- Job: hold one end of a coil spring that presses a floating cleaning head toward the wall. The same piece serves both ends.
- Spring: 36 mm outside, 28.8 mm inside, 107 mm free.
- Length between the two seats' faces: 84 mm at rest, 104 with the head down, 64 with it up. In mid-travel, tilting closes one corner by up to 24 mm; near the top, neighbours stop the tilt early. Off the wall, with the head down and fully tilted both ways, the opposite corner opens to about 126 mm.
- Upper end: under a 10 mm plate, held by an M8 × 22 countersunk screw from above.
- Lower end: on an upright M8 stud that reaches 14 mm past its lock nut. The seat's height on the stud sets the preload.
- Load: up to 300 N along the axis. The spring must not wander when only 3 mm of compression is left.
- Salt spray and slurry. Spring, screw and stud are stainless steel.
- 480 a year.

One piece has to suit a screw at the top and an adjustable stud at the bottom. An M8 thread right through does both: the screw enters 12 mm, and the lower seat can be wound up or down its stud.

It is turned from 6061-T6 bar and left bare. Against the stainless spring, screw and stud, salt water will pit it, and can seize the lower seat on its stud. Both threads must therefore go together with a non-setting jointing compound, renewed whenever the preload is set. The load is small, so the spring sets the sizes. A 38 mm flange, 4 mm thick, carries the whole 36 mm coil. A 27 mm spigot leaves 0.9 mm all round inside the spring, enough to slip in without binding.

The spigot is 16 mm long, so it still guides the coil when the spring is nearly slack. Two facing spigots are 64 − 32 = 32 mm apart with the head up, and 84 − 24 − 32 = 28 mm apart at full tilt in mid-travel, so they don't meet.

The spigot alone is too short for a head that hangs down and tilts fully both ways off the wall. One corner then opens to 126 mm and leaves the spring 126 − 107 = 19 mm loose, 3 mm more than the spigot's length, so an untied spring can slip off. A longer spigot is no cure. The lower seat leans 7° with the head and shifts 18 mm sideways, so the spring is really 20 mm loose, and one side of its end stands 20 + 14.4 × sin 7° = 22 mm from the other seat's face. To hold it there, a spigot would need about 25 mm. But with the head up and pitched 5°, the faces are only 64 − 17 = 47 mm apart, and two such spigots would meet.

The spring is tied to both seats instead. A 2 mm hole runs across the spigot, 13 mm above the flange. It is clear of the screw, and of the stud until the lower seat is wound down by 2 mm. Stainless locking wire, 0.8 mm thick, goes through it and round the spring's first open turn. It is tied with the head down, and loose enough for that turn to sink 6 mm as the spring shortens. The turn can then rise as far, which still leaves the spring's end 16 − 6 = 10 mm down the spigot. At full tilt eight of the spring's ten open turns stretch, by less than 20 mm. They pull with less than 20 × 4.3 × 10 / 8 = 108 N, which is 107 MPa in the wire's two strands. The wire is cut and renewed whenever the preload is set.

CAD program (CadQuery, mm):

```python
"""Spring seat."""

import cadquery as cq

LEAD_IN = 0.5
SPRING_SEAT_D, SPRING_SEAT_T, SPRING_SPIGOT, SPRING_SPIGOT_L = 38, 4, 27, 16
SPRING_TIE_HOLE = (2, 13)  # diameter, height above the flange


def make_spring_seat():
    seat = (
        cq.Workplane("XY")
        .circle(SPRING_SEAT_D / 2)
        .extrude(SPRING_SEAT_T)
        .edges("%CIRCLE")
        .chamfer(LEAD_IN)
        .faces(">Z")
        .workplane()
        .circle(SPRING_SPIGOT / 2)
        .extrude(SPRING_SPIGOT_L)
        .faces(">Z")
        .edges()
        .chamfer(LEAD_IN)
        .faces(">Z")
        .workplane()
        .hole(8)  # M8
    )
    # for the locking wire that ties the spring
    tie_hole = (
        cq.Workplane("XZ", origin=(0, 0, SPRING_SEAT_T + SPRING_TIE_HOLE[1]))
        .circle(SPRING_TIE_HOLE[0] / 2)
        .extrude(SPRING_SEAT_D / 2, both=True)
    )
    return seat.cut(tie_hole)


result = make_spring_seat()
```
